The hub carries two folding blades on top of a drone's rotor shaft. Datum in mm: rotor axis, z up from the arm's top face.
- Shaft: 1.3 across and knurled, 1.42 over the crests, from z -0.7 to 4.1, and 1.5 below that.
- Bush flange under the hub: 4 across, top at z -0.8, in a well 5.5 wide that opens at z 0.2. A ring round it rises to z 1.3 at radius 6.5 to 8.
- The hub is pressed home on the flange; then a 1 mm pin from above must push the shaft back by 0.1.
- Blades: eyes with a 3.45 hole, z 5.1 to 7.5, on axes 6.2 either side. They swing freely, 100° each way.
- Cap: underside z 7.7, with 1.3 pins, 2 long, on the blade axes; one central 1.4 x 4 screw, head seated at z 8.6.
- Torque 6.7 mN m; each blade pulls 8 N outward.
- 1,200,000 a year.

Blades must stay loose while the cap is tight, so the cap has to rest on the hub and not on the eyes. Two 3.2 mm posts and a central boss rise to z 7.7 and carry it. The eyes keep 0.25 mm of play on the posts and 0.2 under the cap. Low pads hold them off the plate.

The blade's 8 N acts 1.25 mm above the pad. Even without the cap's help the hollow post sees only about 10 N mm / 3.1 mm³ = 3 MPa. PA6 bears that, and it stretches over the shaft's knurl without splitting. It is injection moulded, parted through the 1.1 mm plate.

A tapered stem goes down into the well, about 0.35 mm clear at its mouth, and ends 0.1 above the flange once the shaft is pushed back. The shaft's seat is 1.25 mm. Above it the 1.1 mm screw pilot runs right through, so the 1 mm pin can reach the shaft's end.

The part in build123d (millimetres):

```python
"""Hub."""

import math
from build123d import *

SLIM = 0.6
LEAD_IN = 0.3
SMALL_PILOT = 1.1
BOSS_D = 3.6
DISH_Z = 0.2
WELL_DEPTH = 1.5
CROWN_BOTTOM = -11.2
SHAFT_L = 15.3
HUB_SEAT = 1.25
FLANGE_H = 0.5
UPPER_BUSH_Z = DISH_Z - WELL_DEPTH
ROTOR_FLOAT = 0.1                                       # end play over the bush's flange: room for a warm arm and a damp hub
STEM_D, STEM_Z, PLATE_W, PLATE_Z = 5.6, UPPER_BUSH_Z + FLANGE_H + ROTOR_FLOAT, 6.6, (3.5, 4.6)
PIVOT_R = 6.2
PIVOT_D = 3.2
PAD_D = 5
CAP_Z = 7.7
PIN_D = 1.3
PIN_PLAY = 0.2
EYE_Z = (5.1, 7.5)


def tan(degrees):
    return math.tan(math.radians(degrees))


def peg(x, y, z0, z1, d, draft=SLIM, at=Plane.XY):
    """A round post or hole of diameter d at z0, narrowing toward z1."""
    base, length = Plane(at.from_local_coords((x, y, z0)), at.x_dir, at.z_dir * math.copysign(1, z1 - z0)), abs(z1 - z0)
    return Solid.make_cone(d / 2, d / 2 - length * tan(draft), length, base) if draft else Solid.make_cylinder(d / 2, length, base)


def spigot(x, y, z0, z1, d, draft=0.0):
    """A post that ends in a lead-in chamfer."""
    start = z1 - math.copysign(LEAD_IN, z1 - z0)
    return peg(x, y, z0, start, d, draft).fuse(peg(x, y, start, z1, d - 2 * abs(start - z0) * tan(draft), 30))


def seat_hole(x, y, z0, z1, d, draft=0.0):
    """A hole whose mouth at z0 has a lead-in chamfer."""
    return peg(x, y, z0, z1, d, draft).fuse(peg(x, y, z0, z0 + math.copysign(LEAD_IN + 0.1, z1 - z0), d + 2 * LEAD_IN * tan(30), 30))


def hub_seat():
    """The shaft's seat, a little deeper than the shaft goes."""
    return seat_hole(0, 0, STEM_Z, CROWN_BOTTOM + SHAFT_L + 0.3, HUB_SEAT)


under, top = PLATE_Z
pivots = [(-PIVOT_R, 0), (PIVOT_R, 0)]
with BuildPart() as hub:
    with BuildSketch(Plane.XY.offset(under)):
        SlotCenterToCenter(2 * PIVOT_R, PLATE_W)
    extrude(amount=top - under)
    add([peg(0, 0, under, STEM_Z, STEM_D, 7), peg(0, 0, top, CAP_Z, BOSS_D),
         *(peg(*p, top, EYE_Z[0] - 0.05, PAD_D, 0) for p in pivots), *(spigot(*p, top, CAP_Z, PIVOT_D) for p in pivots)])
    # Shaft seat, screw pilot and the sockets for the cap's pins
    add([hub_seat(), peg(0, 0, CAP_Z, STEM_Z, SMALL_PILOT, 0),
         *(peg(*p, CAP_Z, top, PIN_D + PIN_PLAY, 0) for p in pivots)], mode=Mode.SUBTRACT)

result = hub.part
```
